A turnstile's two columns are joined at floor level by a low plinth, an upside-down trough of 1.2 mm stainless sheet. It is 280 mm wide, 45 mm high over its top and 900 mm long between the columns. People will step on it, so reckon with 785 N on one foot anywhere along it, and the bare top would dent. Design a support that goes under the top and rests on the same flat floor. Two are used in each plinth, centred 56 mm either side of its middle line, which makes 800 a year. Floors get mopped.

The top needs short spans more than it needs a thick support. A channel with its legs down gives two lines of support from one piece. At 56 mm wide, two of them put legs 28 and 84 mm from the middle line, and the plinth's own walls stand at 140 mm. The top is cut into five strips of 56 mm.

I use the plinth's own 1.21 mm 304, which stands wet floors and welds to the top without a change of metal. It is laser-cut and takes two folds at 1.6 mm inside radius. The height is 43.8 mm, so the channel fills the space from the floor to the underside of the top. If one leg takes the whole 785 N over 80 mm of its length, it sees 785 / (80 x 1.21) = 8 MPa. The channel is 844 mm long and stops 28 mm short of each column.

CAD program (CadQuery, mm):

```python
"""Plinth stiffener."""

import cadquery as cq

WIDTH = 280
SHEET = 1.21
BEND_R = 1.6
SPAN = 450  # from the middle to a column's inner face
PLINTH_H = 45
STIFFENER_W = WIDTH / 5  # two channels carry the plinth's top

length = 2 * (SPAN - STIFFENER_W / 2)
height = PLINTH_H - SHEET

inside = (
    cq.Workplane("XY")
    .box(STIFFENER_W - 2 * SHEET, length, height - SHEET, centered=(True, True, False))
    .edges("|Y and >Z")
    .fillet(BEND_R)
)

stiffener = (
    cq.Workplane("XY")
    .box(STIFFENER_W, length, height, centered=(True, True, False))
    .edges("|Y and >Z")
    .fillet(BEND_R + SHEET)
    .cut(inside)
)

result = stiffener
```
